This part joins a vacuum carton gripper to a robot's flange. Datum: flange axis, x along the gripper.

Above: the flange has six M10 on 160 mm and two 10 mm pins at y = ±80, of which the one at -80 is a diamond pin. In the flange's 70 mm bore sits a grease drain plug, which a key must reach from below. A junction box stands at (-250, 135) on four M6, 150 x 130 apart. A vacuum unit stands at (250, -30) on four M6, 110 x 68 apart, with six tubes leaving downward within 60 x 35 mm. A hose bracket needs two M8 at (158, -222) and (202, -222).

Below: 40 mm slotted rails, 800 long at y = ±270 and across at x = ±380, held by M8. They carry the suction cups. A tie through the plate at (-354, -244) holds the hose conduit to the rail at y = -270.

A carton pulls with up to 285 N. Every kilogram here is taken from the payload. Dry hall, handled by fitters. 300 a year.

All neighbours lie on two parallel planes, so a flat plate is enough, and the rails beneath stiffen its edges. I make it 800 x 580 mm, flush with the rails, from 9.53 mm 5052-H32. That gives the M8 threads for the hose bracket about one diameter of depth.

It is laser cut: one programme makes outline, holes and windows without a tool. The pin holes and threads are then drilled in a jig, since the pins set the gripper's angle.

Four large windows lie where nothing is fixed. With the small one they take out 110,700 mm² x 9.53 mm, or 2.8 kg. The small one, 84 x 44 mm, lets the vacuum unit's tubes through. Ten 9 mm holes over the rails take the M8 screws.

The edges of outline and windows are broken by 0.5 mm, because fitters reach through them.

CAD program (build123d, mm):

```python
"""Gripper plate."""

import math
from build123d import *

EDGE_BREAK = 0.5
CLEARANCE = {3: 3.4, 4: 4.5, 5: 5.5, 6: 6.6, 8: 9.0, 10: 11.0, 12: 13.5, 16: 17.5, 20: 22.0}
DOWEL_D = 10
FLANGE_BORE = 70
TOOL_PCD = 160
TOOL_BOLTS = 6
TOOL_DOWELS = [(0, TOOL_PCD / 2), (0, -TOOL_PCD / 2)]
GRIP_L, GRIP_W, GRIP_T, RAIL = 800, 580, 9.53, 40
RAIL_Y = (GRIP_W - RAIL) / 2
RAIL_X = (GRIP_L - RAIL) / 2
GRIP_SCREWS = [(x, y) for x in (-340, 60, 340) for y in (-RAIL_Y, RAIL_Y)] + [(x, y) for x in (-RAIL_X, RAIL_X) for y in (-160, 160)]
GRIP_WINDOWS = [(-250, -120, 190, 200), (0, 190, 240, 90), (0, -190, 240, 90), (250, 160, 190, 140), (250, -30, 84, 44)]  # x, y, length, width
JUNCTION = (-250, 135)
JUNCTION_SCREWS = [(x, y) for x in (-75, 75) for y in (-65, 65)]
EJECTOR, EJECTOR_SCREWS = (250, -30), [(x, y) for x in (-55, 55) for y in (-34, 34)]
STAND_X = 180
STAND_SCREWS = [(-22, 68), (22, 68)]
CONDUIT_TIE = (-354, -244)


def polar(radius, angle):
    return Vector(radius * math.cos(math.radians(angle)), radius * math.sin(math.radians(angle)))


def flat(point):
    return point.X, point.Y


def ring(pcd, count, start=0.0):
    """Points on a bolt circle."""
    return [flat(polar(pcd / 2, start + 360 * k / count)) for k in range(count)]


def facing(z, way=1, x=0.0, y=0.0):
    """A face at height z that looks up (1) or down (-1); x stays x."""
    return Pos(x, y, z) * Rot(0 if way > 0 else 180, 0, 0)


def outline(nodes):
    """A face of lines and arcs round the nodes."""
    centres = [Vector(n[0], n[1]) for n in nodes]
    wraps = [n[2] if len(n) > 3 else 0 for n in nodes]
    lines = []
    for k, a in enumerate(centres):
        b, ra, rb = centres[(k + 1) % len(nodes)], wraps[k], wraps[(k + 1) % len(nodes)]
        heading = math.degrees(math.atan2((b - a).Y, (b - a).X) - math.asin((rb - ra) / (b - a).length))
        lines.append([a + polar(ra, heading - 90), b + polar(rb, heading - 90), heading])
    arcs = []
    for k, node in enumerate(nodes):
        before, after = lines[k - 1], lines[k]
        if node[2] and not wraps[k]:
            back = node[2] * math.tan(math.radians(abs((after[2] - before[2] + 180) % 360 - 180) / 2))
            before[1], after[0] = before[1] - polar(back, before[2]), after[0] + polar(back, after[2])
        arcs.append([Edge.make_tangent_arc(before[1], polar(1, before[2]), after[0])] if node[2] else [])
    return Face(Wire([edge for arc, line in zip(arcs, lines) for edge in (*arc, Edge.make_line(line[0], line[1]))]))


def oblong(length, width, corner, x=0.0, y=0.0):
    return outline([(x + sx * length / 2, y + sy * width / 2, corner) for sx, sy in ((-1, -1), (1, -1), (1, 1), (-1, 1))])


def faces_at(body, *places):
    """The flat faces in the plane of each place."""
    return [face for plane in map(Plane, places) for face in body.faces().filter_by(plane) if abs(plane.to_local_coords(face.center()).Z) < 0.01]


def rims(body, *places):
    """The outlines of those faces."""
    return [face.outer_wire() for face in faces_at(body, *places)]


def mouths(body, *places):
    """The outlines of the windows in them, but for round holes."""
    return [wire for face in faces_at(body, *places) for wire in face.inner_wires() if len(wire.edges()) > 1]


def break_edges(wires, size=EDGE_BREAK):
    chamfer([edge for wire in wires for edge in wire.edges()], size)


def plate(face, thickness, *holes):
    """A flat blank on z = 0; holes are (diameter, points) or a face."""
    with BuildPart() as blank:
        with BuildSketch():
            add(face)
            for hole in holes:
                if isinstance(hole, Face):
                    add(hole, mode=Mode.SUBTRACT)
                else:
                    with Locations(*hole[1]):
                        Circle(hole[0] / 2, mode=Mode.SUBTRACT)
        extrude(amount=thickness)
    return blank.part


def shifted(at, points):
    return [(at[0] + x, at[1] + y) for x, y in points]


STAND_AT = (STAND_X, -GRIP_W / 2)
STAND_THREADS, UNIT_SCREWS = shifted(STAND_AT, STAND_SCREWS), shifted(JUNCTION, JUNCTION_SCREWS) + shifted(EJECTOR, EJECTOR_SCREWS)


def gripper_blank():
    return plate(oblong(GRIP_L, GRIP_W, 6), GRIP_T, (CLEARANCE[8], GRIP_SCREWS), (CLEARANCE[10], ring(TOOL_PCD, TOOL_BOLTS)), (DOWEL_D, TOOL_DOWELS), (8, STAND_THREADS),
                 (CLEARANCE[6], [*UNIT_SCREWS, CONDUIT_TIE]), (FLANGE_BORE, [(0, 0)]), *(oblong(length, width, 14, x, y) for x, y, length, width in GRIP_WINDOWS))


sides = facing(0), facing(GRIP_T)
with BuildPart() as deck:
    add(gripper_blank())
    break_edges(rims(deck, *sides) + mouths(deck, *sides))

result = deck.part
```
